This skirt turns round a pool cleaner's foot, holds the cleaner to floor and wall by the suction under it, and rides over edges, drains and the curve into the wall. It sits loosely in a groove of the foot, 110 mm in diameter and 10.3 to 14 mm over the floor, and has to be stretched on by hand over a lower lip 124 mm across whose edge starts 8 mm up. Under water the cleaner weighs about 2.4 N, so a wall needs roughly 5 N of hold; sand and grit must still find their way in along the floor. It may be up to 500 mm across, a fixed cover 164 mm wide hangs 32 mm over the floor above it, and 30,000 a year go into sun and chlorine.

Five newtons over a 378 mm disc is only about 45 Pa, so the disc may leak, and the leak can do the sweeping. It is one TPU moulding with a 2.5 mm sheet, soft enough to follow a curved floor. The 110.8 mm hole stretches 12% to pass the foot's lip, then turns with 0.8 mm of play on the diameter.

The sheet lies flat at the rim and arches up 10.5 mm to the groove. A ramp underneath reaches down to 7 mm, lower than the foot's lip, so edges slide past instead of catching.

Fourteen tapering ribs stiffen it. Grooves under them open at the rim, about 6 mm wide and 3 mm high, and lead grit inward. Twenty-eight holes let in more water.

Seven single fins and seven combs of seven rise to about 31 mm just beyond the rim and bring the diameter to 438 mm. Their sloping front edges lift the disc over low steps.

CAD program (build123d, mm):

```python
"""Finned disc."""

import functools
import math
from build123d import *

DRAFT, CORE_DRAFT, SHUT_OFF = 1.5, 0.6, 3.5
SLOPE, CORE_SLOPE, SHUT_SLOPE = (math.tan(math.radians(angle)) for angle in (DRAFT, CORE_DRAFT, SHUT_OFF))
SECTORS = 7
DISC_R, DISC_T, DISC_HOLE_R = 189, 2.5, 55.4
DISC_RISE, DISC_CROWN_R, DISC_FLAT_R = 10.5, 68, 148  # the sheet arches up to the foot pad
RAMP_R, RAMP_END_R, RAMP_DEPTH = 63.5, 70, 3.5  # under the disc, round the pad's lip
FIN_EDGE = [(189, 0), (203, 5), (213, 15), (219, 29)]  # the fins' leading edge, (r, z)
SINGLE_FIN = [(151, 1), (158, 7), (180, 11), (200, 18), (211, 26), (216, 31)]  # upper edges
COMB_FIN = [(163, 1), (168, 6), (184, 11), (200, 18), (210, 26), (215, 30)]
FIN_T, COMB_FINS, COMB_PITCH, COMB_FAN = 3.4, 7, 10.5, 2
RIB_ANGLE = 11.6  # each side of a single fin
DISC_RIB = [(80, 5, 0.5), (88, 7.5, 5), (100, 7.5, 7), (125, 5.8, 6), (155, 4.4, 4), (190, 3.6, 2.4)]  # r, half width, height
GROOVE_FROM, GROOVE_WALL = 85, 1.8  # the grooves under the ribs are open at the rim, 6 wide and 3 high
RIDGE_R, RIDGE_L, RIDGE_HALF, RIDGE_D = 156, 27, 13, 6  # the U-shaped ridge
LIFT_L, LIFT_R, LIFT_H = 76, 12, 4  # the rim turns up beside each single fin
BIG_HOLE_D, BIG_HOLE_R, INNER_HOLE_R = 12, 100, 78
SMALL_HOLE_D, SMALL_HOLE_R, SMALL_HOLE_Y = 6, 167, 15.5


def along(line, u):
    """The values of a table of rows (u, ...) at u, on a fair curve through them."""
    def rate(k):
        if k in (0, len(line) - 1):
            a, b = line[max(k - 1, 0)], line[max(k, 1)]
            inner = rate(1 if k == 0 else k - 1)
            return [2 * (q - p) / (b[0] - a[0]) - m for p, q, m in zip(a, b, inner)]
        a, b, c = line[k - 1:k + 2]
        h, g = b[0] - a[0], c[0] - b[0]
        return [((q - p) / h * g + (r - q) / g * h) / (h + g) for p, q, r in zip(a, b, c)]

    k = min(max(sum(row[0] <= u for row in line) - 1, 0), len(line) - 2)
    h = line[k + 1][0] - line[k][0]
    t = (u - line[k][0]) / h
    return [(1 + 2 * t) * (1 - t) ** 2 * a + t * (1 - t) ** 2 * h * p + t * t * (3 - 2 * t) * b + t * t * (t - 1) * h * q for a, b, p, q in zip(line[k], line[k + 1], rate(k), rate(k + 1))][1:]


def steps(first, last, count):
    return [first + (last - first) * k / count for k in range(count + 1)]


def polygon(points):
    return Face(Wire.make_polygon([Vector(p) for p in points]))


def turned(profile):
    """A solid of revolution about z through the points (r, z)."""
    return Solid.revolve(polygon([(r, 0, z) for r, z in profile]), 360, Axis.Z)


def peg(x, y, d, z0, z1, slope):
    """A round peg of diameter d at z0 that widens by slope toward z1."""
    return Pos(x, y) * turned([(0, z0), (d / 2, z0), (d / 2 + slope * abs(z1 - z0), z1), (0, z1)])


def behind(point, normal):
    """A block that lies beyond the plane through the point, on its normal's side."""
    return Plane(point, z_dir=normal) * Solid.make_box(900, 900, 200, Plane((-450, -450, 0)))


def sheet_z(r):
    """The underside of the disc."""
    t = min(max((r - DISC_CROWN_R) / (DISC_FLAT_R - DISC_CROWN_R), 0), 1)
    return DISC_RISE * (1 - t * t * (3 - 2 * t))


def sheet_edges(rise, first):
    crown, flat, third = Vector(DISC_CROWN_R, 0, DISC_RISE + rise), Vector(DISC_FLAT_R, 0, rise), Vector((DISC_FLAT_R - DISC_CROWN_R) / 3, 0, 0)
    return [Edge.make_line((first, 0, crown.Z), crown), Edge.make_bezier(crown, crown + third, flat - third, flat)]


def lines(*points):
    return list(Wire.make_polygon([(r, 0, z) for r, z in points], close=False).edges())


def curve(points):
    return Edge.make_spline([Vector(r, 0, z) for r, z in points])


def fin(upper):
    """A blade on the x axis; its leading edge comes from the disc's underside."""
    (r, z), tip = upper[-1], FIN_EDGE[-1]
    nose = Edge.make_three_point_arc((r, 0, z), ((r + tip[0]) / 2 + 0.8, 0, (z + tip[1]) / 2 + 1), (tip[0] + 0.4, 0, tip[1] - 1))
    side = Face(Wire([curve(upper), nose, *lines((tip[0] + 0.4, tip[1] - 1), (tip[0] + 2, -1), (upper[0][0], -1), upper[0])]))
    half = FIN_T / 2
    taper = polygon([(0, -half, -2), (0, half, -2), (0, half - 40 * CORE_SLOPE, 38), (0, 40 * CORE_SLOPE - half, 38)])
    return Solid.extrude(side.moved(Location((0, -FIN_T, 0))), (0, 2 * FIN_T, 0)) & Solid.extrude(taper, (2 * DISC_R, 0, 0))


def disc_rib(wall=0):
    """A tapering radial rib; with a wall, the groove under it that leads water and dirt in from the rim."""
    sections = []
    for r in steps(GROOVE_FROM if wall else DISC_RIB[0][0], DISC_RIB[-1][0] + wall / 2, 14):
        half, high = along(DISC_RIB, r)
        half, top, foot = half + 0.8 - 0.7 * wall, sheet_z(r) + DISC_T + high - wall, sheet_z(r) + 1 - wall
        left, right = Vector(r, half, foot), Vector(r, -half, foot)
        crest = foot + (top - foot) * 4 / 3
        sections.append(Wire([Edge.make_bezier(left, (r, 0.7 * half, crest), (r, -0.7 * half, crest), right), Edge.make_line(right, left)]))
    return Solid.make_loft(sections)


def ridge():
    sections = []
    for a in steps(-math.pi / 2, math.pi / 2, 12):
        r, y, size = RIDGE_R - RIDGE_L * math.cos(a), RIDGE_HALF * math.sin(a), RIDGE_D / 2 * (0.3 + 0.7 * math.cos(a))
        place = Plane((r, y, sheet_z(r) + DISC_T - 0.3), x_dir=(0, 0, -1), z_dir=(RIDGE_L * math.sin(a), RIDGE_HALF * math.cos(a), 0))
        sections.append(Wire.make_circle(size, place))
    return Solid.make_loft(sections)


def rim_lift(wall=0):
    """A spindle that lies along the rim."""
    half, r = LIFT_L / 2 + 8, LIFT_R - wall
    side = Face(Wire([Edge.make_three_point_arc((0, -half, -0.5), (0, 0, -r), (0, half, -0.5)), *Wire.make_polygon([(0, half, -0.5), (0, half, 0), (0, -half, 0), (0, -half, -0.5)], close=False).edges()]))
    return Pos(DISC_R + 1, 0, DISC_T + LIFT_H - LIFT_R) * Solid.revolve(side, 360, Axis.Y)


def relief_hole(r, y, d):
    """Of diameter d in the middle of the sheet."""
    middle = sheet_z(r) + DISC_T / 2
    return Location((r, y), 90) * peg(0, 0, d + 2 * SHUT_SLOPE * (middle + 1), -1, middle + DISC_T / 2 + 2, -SHUT_SLOPE)


def round_disc(shape, turn=0):
    return [Rot(0, 0, turn + k * 360 / SECTORS) * shape for k in range(SECTORS)]


@functools.cache
def disc_top():
    """The disc with all that stands on it, solid down to below the floor."""
    with BuildPart() as top:
        add(Solid.revolve(Face(Wire([*sheet_edges(DISC_T, 0), *lines((DISC_FLAT_R, DISC_T), (DISC_R, DISC_T), (DISC_R, -2), (0, -2), (0, DISC_RISE + DISC_T))])), 360, Axis.Z))
        add(round_disc(rim_lift() & Solid.make_cylinder(DISC_R, 20, Plane((0, 0, 1)))))
        spoke = disc_rib() & peg(0, 0, 2 * DISC_R - 0.2, 0, 30, -SLOPE)
        add(round_disc(spoke, RIB_ANGLE) + round_disc(spoke, -RIB_ANGLE))
        add(round_disc(ridge()))
        add(round_disc(fin(SINGLE_FIN)))
        blade, root = Pos(-COMB_FIN[0][0], 0) * fin(COMB_FIN), COMB_FIN[0][0]
        comb = [Location((math.sqrt(root ** 2 - (k * COMB_PITCH) ** 2), k * COMB_PITCH), k * COMB_FAN) * blade for k in steps((1 - COMB_FINS) / 2, (COMB_FINS - 1) / 2, COMB_FINS - 1)]
        add([copy for tooth in comb for copy in round_disc(tooth, 180 / SECTORS)])
    return top.part


@functools.cache
def disc_under():
    """All that lies under the disc, and its holes."""
    edge = [(r + 0.2, z) for r, z in FIN_EDGE]
    tip, high = edge[-1], DISC_RISE + DISC_T
    with BuildPart() as under:
        add(Solid.revolve(Face(Wire([*lines((0, -5), (0, high + 1), (DISC_HOLE_R, high + 1), (DISC_HOLE_R, DISC_RISE)), *sheet_edges(0, DISC_HOLE_R), *lines((DISC_FLAT_R, 0), edge[0]), curve(edge), *lines(tip, (tip[0] + 6, tip[1]), (tip[0] + 6, -5), (0, -5))])), 360, Axis.Z))
        add(turned([(RAMP_R, DISC_RISE + 0.5), (RAMP_R + 0.3, DISC_RISE - RAMP_DEPTH), (RAMP_R + 1.3, DISC_RISE - RAMP_DEPTH), (RAMP_END_R + 1, DISC_RISE + 0.5)]), mode=Mode.SUBTRACT)
        add(round_disc(rim_lift(DISC_T) & behind((0, 0, -3), (0, 0, 1))))
        groove = disc_rib(GROOVE_WALL) & peg(0, 0, 2 * DISC_R + 2.4, -3, 30, -2 * SHUT_SLOPE)
        add(round_disc(groove, RIB_ANGLE) + round_disc(groove, -RIB_ANGLE))
        add(round_disc(relief_hole(BIG_HOLE_R, 0, BIG_HOLE_D), 180 / SECTORS))
        add(round_disc(relief_hole(INNER_HOLE_R, 0, BIG_HOLE_D)))
        for y in (SMALL_HOLE_Y, -SMALL_HOLE_Y):
            add(round_disc(relief_hole(SMALL_HOLE_R, y, SMALL_HOLE_D)))
    return under.part


with BuildPart() as disc:
    add(disc_top())
    add(disc_under(), mode=Mode.SUBTRACT)

result = disc.part
```
